A servo motor of 3.8 kg drives a toothed belt inside a robot arm, and this part holds the motor and lets the belt be tensioned by 1.5 mm either way along the arm. The motor has a 70 mm pilot and four M6 threads on a 90 mm circle, at 45° to the belt's line. It hangs behind the part through an opening in the casting. The casting offers a round pocket 117 mm across, with four M5 threads on a 100 mm circle, on and square to the belt's line. The belt's near edge runs 6.5 mm in front of the motor's flange and pulls with about 400 N at peak. It is dry and closed in there. 300 a year.

The plate must slide, then hold by friction. I cut it by laser from 4.76 mm mild steel, which leaves 1.7 mm under the belt's edge, then tumble and zinc-plate it.

It is a 114 mm disc, so the 117 mm pocket lets it move 1.5 mm each way. The four casting screws pass through slots 5.5 mm wide with 3 mm of travel along the belt. The motor's own holes stay round: a 70.3 mm opening for the pilot and four of 6.6 mm.

Four M5 screws at about 6 kN each hold 4 x 6 x 0.12 = 2.9 kN by friction, many times the belt's pull, so no jacking screw is needed to keep the setting. The thinnest edge, outside the slots on the belt's line, is 2.75 mm. It carries little, because the clamping, not the slot's end, takes the load.

The model, in OpenSCAD:

```openscad
// Elbow motor plate.

$fn = 192;

PLATE_T = 4.76;
ELBOW_MOTOR_PILOT = 70;
ELBOW_MOTOR_PCD = 90;
ELBOW_PLATE_D = 114;
TAKE_UP = 3;
CLEARANCE_5 = 5.5;
CLEARANCE_6 = 6.6;
ELBOW_MOTOR_TAPS_PCD = 100;
eps = 0.01;

module circle_of(pcd, count, start = 0) {
    for (k = [0 : count - 1])
        rotate(start + k * 360 / count)
            translate([pcd / 2, 0])
                rotate(-start - k * 360 / count)
                    children();
}

// The openings for a motor's pilot and screws.
module motor_seat(pilot, pcd, screw_d) {
    circle(d = pilot + 0.3);
    circle_of(pcd, 4, 45) circle(d = screw_d);
}

// A slot along x.
module slot(length, d) {
    hull()
        for (x = [-length / 2, length / 2])
            translate([x, 0]) circle(d = d);
}

difference() {
    cylinder(d = ELBOW_PLATE_D, h = PLATE_T);
    translate([0, 0, -eps])
        linear_extrude(PLATE_T + 2 * eps) {
            motor_seat(ELBOW_MOTOR_PILOT, ELBOW_MOTOR_PCD, CLEARANCE_6);
            circle_of(ELBOW_MOTOR_TAPS_PCD, 4) slot(TAKE_UP, CLEARANCE_5);
        }
}
```
